The rear end of a drone's body is an open aluminium rim. Close it with a light cover that comes off for access to the electronics.

Heights are from the rim's underside, widths from the centre line. The rim is 158 mm half-wide at the bottom, with 22 mm corner radii. It widens to 172 mm at 165 mm height, and the top crowns to 183 mm. A foam seal 1.5 mm thick and 4 mm wide is stuck to it and should be squeezed to 1 mm.

On each side a lug reaches out from the rim, 89 mm up. Its face lies 4.2 mm inside the skin line at the rim and closes in by 1.2° toward the rear, and it has an M4 thread 13 mm behind the rim.

The cover also carries the master key switch: 19 mm thread, 27 mm deep behind the panel, reached from behind. Rain, sun and rotor wash. 100 a year, in the body's colour.

It carries only itself and a switch, so a plastic shell will do. ASA keeps its strength in sunlight and takes paint. A shell over 340 mm wide with a smooth outside would print slowly and need finishing, so I give it a mould, fed by a tab on the rim.

The wall is 2.5 mm. Sides, top and belly all draw in toward the rear, which streamlines the end and lets the shell leave its core. Two flat faces meet at the centre line and close the back, at most about 90 mm behind the rim. The port one has a 19.5 mm hole for the key switch, with free depth behind it.

The front edge stands 1 mm off the rim, which squeezes the foam by a third. Pads inside meet the two lugs. Outside, recesses take the screw heads and leave 2 mm of plastic under them. They are 1.8 mm deep at the screws, so an M4 button head, 2.2 mm high, stands 0.4 mm proud. The holes are drilled in a jig, so they need no moving cores. The recesses do: they would lock the shell in a mould that opens to the rear, so a slide on each side forms them.

The part in FreeCAD (millimetres):

```python
"""Tail. x to port, y aft from the aircraft's middle, z up from the ground: the rim lies at y = 577, its underside at z = 270."""

import math
import FreeCAD as App
import Part
from FreeCAD import Vector

CROWN_Z, SHOULDER_Z, BELLY_Z = 453, 435, 270
SHOULDER_X, BELLY_X = 172, 158
SHOULDER_R, BILGE_R = 5, 22
FRAME_OUT = 577
LUG_Z = 359
LUG_UNDER = 4.2
COWL_SCREW_Y, COWL_RECESS, COWL_DRAFT = 590, 2.2, 1.2
COWL_WALL = 2.5
COWL_Y = FRAME_OUT + 1  # the cover's front edge, a seam off the rim
TAIL_END = (680, 167, 152, 428, 443, 284)  # the section that the sides run toward: its y, half width at top and bottom, shoulder, crown, bottom
TAIL_FACE = ((0, 668, 445), (168, 622, 433), (0, 636, 275))  # three points of the port rear face: top of the centre line, upper outer corner, foot of the centre line
X = Vector(1, 0, 0)
Y = Vector(0, 1, 0)
Z = Vector(0, 0, 1)
SIDES = (-1, 1)
CLEAR = {3: 3.4, 4: 4.5, 5: 5.5, 6: 6.6, 8: 9}


def hull(y, top=SHOULDER_X, bottom=BELLY_X, shoulder=SHOULDER_Z, crown=CROWN_Z, belly=BELLY_Z, bilge=BILGE_R, edge=SHOULDER_R):
    """The fuselage's section: a crowned top, sides that lean in, round bilges."""
    up = Vector(top - bottom, 0, shoulder - belly).normalize()  # along the port side
    inward = Vector(-up.z, 0, up.x)
    rise = crown - shoulder
    crown_r = (top**2 + rise**2) / (2 * rise)
    crown_centre = Vector(0, y, crown - crown_r)

    # the shoulder's arc touches the side and the crown
    start = Vector(top, y, shoulder) + inward * edge
    d = start - crown_centre
    along = d.dot(up)
    edge_centre = start + up * (math.sqrt(along**2 - d.dot(d) + (crown_r - edge)**2) - along)
    outward = (edge_centre - crown_centre).normalize()

    # the bilge's arc touches the side and the belly
    bilge_centre = Vector(bottom, y, belly) + inward * bilge + up * (bilge * (1 - up.x) / up.z)

    p = [
        Vector(bilge_centre.x, y, belly),
        bilge_centre - (inward + Z).normalize() * bilge,
        bilge_centre - inward * bilge,
        edge_centre - inward * edge,
        edge_centre + (outward - inward).normalize() * edge,
        edge_centre + outward * edge,
    ]
    s = [Vector(-v.x, v.y, v.z) for v in p]
    curves = [
        Part.LineSegment(s[0], p[0]),
        Part.Arc(p[0], p[1], p[2]),
        Part.LineSegment(p[2], p[3]),
        Part.Arc(p[3], p[4], p[5]),
        Part.Arc(p[5], Vector(0, y, crown), s[5]),
        Part.Arc(s[5], s[4], s[3]),
        Part.LineSegment(s[3], s[2]),
        Part.Arc(s[2], s[1], s[0]),
    ]
    return Part.Wire([c.toShape() for c in curves])


def hull_inside(y, by):
    return hull(y, SHOULDER_X - by, BELLY_X - by, SHOULDER_Z - by, CROWN_Z - by, BELLY_Z + by, BILGE_R - by, max(SHOULDER_R - by, 2))


def side_x(z):
    return BELLY_X + (SHOULDER_X - BELLY_X) * (z - BELLY_Z) / (SHOULDER_Z - BELLY_Z)


COWL_SEAT = App.Placement(
    Vector(side_x(LUG_Z), FRAME_OUT, LUG_Z),
    App.Rotation(Y, math.degrees(math.atan(side_x(1) - side_x(0))))
    * App.Rotation(Z, COWL_DRAFT)
    * App.Rotation(Vector(1, 1, 1), 120),
)  # x aft, z out of the side


def both_sides(shape):
    return [shape, shape.mirror(Vector(0, 0, 0), X)]


def seat_prism(points, z, reach):
    """A prism from height z over the cowl's seat, outward along x."""
    corners = [COWL_SEAT.multVec(Vector(x, y, z)) for x, y in points]
    return Part.Face(Part.makePolygon(corners + corners[:1])).extrude(X * reach)


def cowl_pads():
    """Inside the cover, where the rim's lugs lie."""
    return both_sides(seat_prism([(-1, -11.5), (70, -13), (70, 13), (-1, 11.5)], -LUG_UNDER, 6))


def cowl_recess(reach=8):
    """The arrow-shaped seat of a cowl's screw."""
    x = COWL_SCREW_Y - FRAME_OUT
    return seat_prism([(x - 5, -10), (x + 13, 0), (x - 5, 10)], -COWL_RECESS, reach)


def cowl_bore(s=1):
    at = COWL_SEAT.multVec(Vector(COWL_SCREW_Y - FRAME_OUT, 0, -COWL_RECESS))
    along = COWL_SEAT.Rotation.multVec(Z * -1)
    return Part.makeCylinder(
        CLEAR[4] / 2, LUG_UNDER - COWL_RECESS + 0.5, Vector(s * at.x, at.y, at.z), Vector(s * along.x, along.y, along.z)
    )


COWL_BORES = [cowl_bore(s) for s in SIDES]


def cowl_room(body):
    return body(COWL_WALL).cut(cowl_pads())


def cowl_moulding(body):
    """A shell that is open toward the frame."""
    return body().cut(cowl_room(body)).cut(both_sides(cowl_recess()))


def tail_face(s=1):
    apex, corner, low = (Vector(s * x, y, z) for x, y, z in TAIL_FACE)
    x_dir = (corner - apex).normalize()
    z_dir = ((corner - apex).cross(low - apex) * s).normalize()
    return App.Placement(apex, App.Rotation(x_dir, z_dir.cross(x_dir), z_dir, "ZXY"))


KEY_SWITCH = tail_face() * App.Placement(Vector(70, 75, 0), App.Rotation())


def tail_body(wall=0.0):
    length, top, bottom, shoulder, crown, belly = TAIL_END
    front = hull_inside(COWL_Y - wall / 10, wall) if wall else hull(COWL_Y)
    rear = hull(length, top - wall, bottom - wall, shoulder - wall, crown - wall, belly + wall, BILGE_R - wall, SHOULDER_R - wall)
    body = Part.makeLoft([front, rear], True, False)
    for s in SIDES:
        behind = Part.makeBox(1000, 1000, 300, Vector(-500, -500, -wall))
        body = body.cut(behind.transformed(tail_face(s).toMatrix()))
    return body


KEY_BORE = Part.makeCylinder(19.5 / 2, COWL_WALL + 0.5, Vector(0, 0, 0), Z * -1).transformed(KEY_SWITCH.toMatrix())

tail = cowl_moulding(tail_body)
for bore in [*COWL_BORES, KEY_BORE]:
    tail = tail.cut(bore)

result = tail
Part.show(result)
```
